This is the rotating part of a small holding brake, 2,000 a year. It carries two bought friction rings, 45 mm outside, 36 mm inside and 1 mm thick, whose outer faces must end up 4 mm apart. Call the front one zero, rearward positive.

A square hub on the shaft drives it: 20.92 mm across flats, corners R5, from −9.5 to 2.5 mm, its last millimetre chamfered. The disc must slide on it freely, by tenths of a millimetre. Ahead of the front face lies a fixed plate 2.3 mm thick with a 35 mm bore. Behind the rear face is a steel armature, drawn off by an electromagnet; the disc must not draw flux from it. Three fixed spacers, 5.1 mm across, stand on a 51 mm circle. Torque is up to 3.4 N m, in dry air.

Beside an electromagnet the disc must not be magnetic, and it has to stand torque on a sliding square. Stainless 303 does both and turns well.

The web is 2.2 mm thick and 45 mm across, which leaves room for a 0.9 mm lining on each side and 0.45 mm to the spacers. Low steps of 35.9 mm, 0.4 mm high, centre the linings while they are bonded. The linings come 1 mm thick, so web and linings add up to 4.2 mm, and are then ground to the 4 mm, by 0.1 mm on each side. With a web of 2 mm they would add up to just 4 mm, which leaves no stock to grind.

A web alone would have little hold on the hub, so a boss of 31 mm reaches 3 mm forward through the fixed plate's bore, with 2 mm all round. Of the square's 6.5 mm, 4.5 mm bears on the hub's full section. The square is 21 mm across, 0.08 mm over the hub, with R4.5 corners. At the corners the boss still has 2.5 mm of wall. The boss also holds the part in the lathe for its second side.

The model, in build123d:

```python
"""Brake disc. The carrier of the two linings, in steel that takes no flux. It runs clear of the spacers, which keep it within the hub's lead-in until the hub enters."""

from build123d import *

EDGE = 0.3
DISC_T = 4
DISC_D = 45
LINING_BORE, LINING_T, LINING_PILOT, DISC_BOSS_D, DISC_BOSS_L = 36, 0.9, 0.4, 31, 3  # the linings come 1 mm thick, and are ground to 0.9 once bonded
HUB_AF = 21
HUB_R = 5


def half_section(outline):
    """The face to revolve about z, from its corners as (diameter, z) or (diameter, z, radius)."""
    with BuildSketch(Plane.XZ) as section:
        Polygon(*[(d / 2, z) for d, z, *_ in outline], align=None)
        for d, z, radius in [corner for corner in outline if len(corner) == 3]:
            fillet(section.vertices().sort_by_distance((d / 2, z))[0], radius)
    return section.sketch


LINING_SEAT_D = LINING_BORE - 0.1
DISC_FRONT = [(DISC_BOSS_D - 2 * EDGE, -DISC_BOSS_L), (DISC_BOSS_D, EDGE - DISC_BOSS_L), (DISC_BOSS_D, LINING_T - LINING_PILOT),
              (LINING_SEAT_D, LINING_T - LINING_PILOT), (LINING_SEAT_D, LINING_T), (DISC_D, LINING_T)]
DISC_REAR = [(LINING_SEAT_D, DISC_T - LINING_T + LINING_PILOT), (LINING_SEAT_D, DISC_T - LINING_T), (DISC_D, DISC_T - LINING_T)]


def disc_square():
    with BuildSketch() as outline:
        RectangleRounded(HUB_AF, HUB_AF, HUB_R - 0.5, rotation=45)
    return outline.sketch


with BuildPart() as disc:
    revolve(half_section([(0, -DISC_BOSS_L), *DISC_FRONT, *DISC_REAR[::-1], (0, DISC_REAR[0][1])]), Axis.Z)
    extrude(disc_square(), DISC_T, both=True, mode=Mode.SUBTRACT)

result = disc.part
```
